The hand lever of a grease gun turns a hand's push into pump pressure. Datum: the link rivet; x runs toward the hand, y away from the barrel.

- Link: 6 mm rivet at the origin; the link's cheeks stand outside the lever, 14.4 mm apart.
- Plunger: 8.98 mm thick, on a 6 mm rivet at (32.5, −5); its outer end reaches 8.0 mm from that rivet, and its other end runs 64 mm from it, into the pump.
- Shut stop: a flat face 16 mm wide, from about x 23 to 39, at y −12.1.
- Open stop, after 55°: the edge of the link's web, from (−12.5, 3.0) to (−13.4, 4.6).
- Grip: soft, pushed on from the end, covering x 205 to 316. Its bore, once stretched, is 16.6 mm wide with a round back, from y −8.5 to 13.5. It must not pull off.
- Loads: 316 N from the hand at x 278, against 2.5 kN at the plunger.
- Outdoors; 50,000 a year.

The bending moment peaks at the plunger rivet: 316 N × 245.5 mm = 78 N·m. A deep channel carries that at little weight, and it also houses the plunger. It is blanked and pressed from S355 sheet, 2.28 mm thick, and chromed.

The channel is 14 mm wide outside, 0.2 mm clear of the link on each side. The plunger has 9.4 mm between the cheeks. The section is 25.5 mm deep there. With the rivet holes taken off, its modulus is about 365 mm³ and the stress about 215 MPa, against a yield of 355.

Both cheeks are pierced in line at 6.2 mm, so the rivets run freely. The nose has a short flat at 28.5° that meets the link's web squarely; below it the corner is cut away.

Between x 170 and 205 the channel widens to 16.6 mm for the grip. A barb 0.8 mm high on each cheek has its steep side toward the rivets, so the grip slides on and catches.

CAD program (FreeCAD, mm):

```python
"""Lever."""

import math
import FreeCAD as App
import Part
from FreeCAD import Vector

RIVET_HOLE = 6.2
LEVER_T, LEVER_W, LEVER_BACK, LEVER_BELLY, NOSE_U, NOSE_V, LEVER_END = 2.28, 14, 13.5, -12, -13.5, 5, 316
FLARE_U, TAIL_W, TAIL_BELLY = 170, 16.6, -8.5  # the tail stays an open channel
EYE_U = 32.5
EYE_V = -5
STOP_ANGLE, STOP_L = 28.5, 2.5  # the land on the lever's nose that meets the end of the link's web
BARB_U, BARB_L, BARB_H = 247, 5, 0.8  # a barb on each cheek catches in the grip
BARB = [(BARB_U, TAIL_BELLY + 0.5), (BARB_U + 0.7, TAIL_BELLY - BARB_H), (BARB_U + 1.5, TAIL_BELLY - BARB_H), (BARB_U + BARB_L, TAIL_BELLY + 0.5)]
GRIP_U = 205


def lever_skin(inset):
    """The lever's channel filled solid, `inset` under its outside; it widens toward the grip."""
    def section(u, width):
        r, centre = width / 2 - inset, LEVER_BACK - width / 2
        back = Part.Arc(Vector(u, centre, -r), Vector(u, centre + r, 0), Vector(u, centre, r)).toShape()
        sides = Part.makePolygon([
            Vector(u, centre, r),
            Vector(u, LEVER_BELLY - 5, r),
            Vector(u, LEVER_BELLY - 5, -r),
            Vector(u, centre, -r),
        ])
        return Part.Wire([back] + sides.Edges)

    flare = [
        section(
            FLARE_U + (GRIP_U - FLARE_U) * k / 4,
            LEVER_W + (TAIL_W - LEVER_W) * (1 - math.cos(math.radians(45 * k))) / 2,
        )
        for k in range(5)
    ]
    skin = Part.makeLoft(flare, True, False, False, 8)
    front = Part.Face(flare[0]).extrude(Vector(-(FLARE_U - NOSE_U + 10), 0, 0))
    tail = Part.Face(flare[-1]).extrude(Vector(LEVER_END - GRIP_U + 10, 0, 0))
    return skin.fuse(front).fuse(tail)


land_u = NOSE_U + STOP_L * math.sin(math.radians(STOP_ANGLE))
land_v = NOSE_V - STOP_L * math.cos(math.radians(STOP_ANGLE))

# the belly rises to the tail in an arc tangent to its straight part
run, rise = GRIP_U - FLARE_U, TAIL_BELLY - LEVER_BELLY
arc_r = (run ** 2 + rise ** 2) / (2 * rise)
half = math.atan2(rise, run)
belly_arc = Part.Arc(
    Vector(FLARE_U, LEVER_BELLY, -TAIL_W),
    Vector(FLARE_U + arc_r * math.sin(half), LEVER_BELLY + arc_r * (1 - math.cos(half)), -TAIL_W),
    Vector(GRIP_U, TAIL_BELLY, -TAIL_W),
).toShape()
outline = Part.makePolygon([
    Vector(u, v, -TAIL_W)
    for u, v in [
        (GRIP_U, TAIL_BELLY),
        (LEVER_END, TAIL_BELLY),
        (LEVER_END, LEVER_BACK + 1),
        (NOSE_U, LEVER_BACK + 1),
        (NOSE_U, NOSE_V),
        (land_u, land_v),
        (land_u + land_v - LEVER_BELLY, LEVER_BELLY),
        (FLARE_U, LEVER_BELLY),
    ]
])
lever = Part.Face(Part.Wire([belly_arc] + outline.Edges)).extrude(Vector(0, 0, 2 * TAIL_W))
for u, v in [(0, 0), (EYE_U, EYE_V)]:
    lever = lever.cut(Part.makeCylinder(RIVET_HOLE / 2, 2 * TAIL_W + 2, Vector(u, v, -TAIL_W - 1)))

barb = Part.Face(
    Part.makePolygon([Vector(u, v, -TAIL_W) for u, v in BARB + BARB[:1]])
).extrude(Vector(0, 0, 2 * TAIL_W))

result = lever.fuse(barb).common(lever_skin(0)).cut(lever_skin(LEVER_T))
Part.show(result)
```
